Please finish the edges of an elastic wrist cuff. The cuff is slot-shaped, 62 x 52 mm outside: two half circles of 26 mm radius with 10 mm straights between them. Measured from its front edge, a loop-faced band covers it from 4.3 to 35.5 mm, and the cuff ends at 44 mm. One of these pieces goes in front of the band and two go side by side behind it.

The cuff stretches by nearly a third whenever a hand goes through, and the edges rub on bare skin and sleeves. It gets washed often. Thirty pieces a year cover ten cuffs.

Thirty short pieces a year don't justify making a profile, so this is ready-rolled elastic binding off the reel, cut to length and stitched on. Being elastic, it follows the cuff when the hand goes through, provided that its seam stretches too. So it is sewn in chain stitch; a plain lockstitch can snap when the cuff stretches by nearly a third.

The roll is 4.2 mm wide. One fits the 4.3 mm in front of the band, and two take 8.4 of the 8.5 mm behind it. It stands 1.8 mm high, and its long edges are rounded to 0.85 mm, so the roll itself has nothing sharp. The inside matches the cuff's 62 x 52 mm.

That puts the roll wholly on the cuff's outside. Alone it would leave the cuff's own cut edges bare against the skin, over their full 1.2 mm thickness. So both edges are first overlocked 4 mm wide with soft stretch thread, and the rolls are stitched on over that. The overlock stretches with the cuff, and on the outside it stays hidden under one roll's 4.2 mm.

The stitches draw a shallow furrow 0.7 mm beside the middle. The two ends meet under the wrist with a 0.1 mm gap.

CAD program (OpenSCAD, mm):

```openscad
// Binding. Ready-rolled elastic binding off the reel, stitched round the cuff.
//
// The origin is on the cuff's axis, in the middle of the roll's width, not at the cuff's front edge.
// z runs along the arm toward the loop-faced band, and -y is under the wrist.
// The roll lies wholly on the cuff's outside, so the cuff's cut edges are overlocked before it is stitched on.

$fn = 192;

JOINT_PLAY = 0.1;
CUFF_R = 26;
CUFF_FLAT = 10;
BEAD_W = 4.2;  // one roll of the cuff's binding
BEAD_H = 1.8;
BEAD_R = 0.85;
STITCH_AT = 0.7;  // the furrow that its stitches draw, beside its middle
STITCH_R = 0.2;

BEAD_MID = CUFF_R + BEAD_H / 2;

module bead_profile() {
    difference() {
        translate([BEAD_MID, 0])
            offset(r = BEAD_R, $fn = 48)
                square([BEAD_H - 2 * BEAD_R, BEAD_W - 2 * BEAD_R], center = true);
        translate([BEAD_MID + BEAD_H / 2, STITCH_AT])
            circle(STITCH_R, $fn = 48);
    }
}

// one flat and the bend that follows it
module half_binding() {
    translate([-CUFF_FLAT / 2, 0, 0])
        rotate([90, 0, 90])
            linear_extrude(CUFF_FLAT)
                bead_profile();
    translate([CUFF_FLAT / 2, 0, 0])
        rotate([0, 0, -90])
            rotate_extrude(angle = 180)
                bead_profile();
}

difference() {
    union() {
        for (turn = [0, 180])
            rotate([0, 0, turn])
                half_binding();
    }
    // its ends meet under the wrist
    translate([0, -BEAD_MID - BEAD_W / 2, -BEAD_W])
        cube([JOINT_PLAY, BEAD_W, 2 * BEAD_W]);
}
```
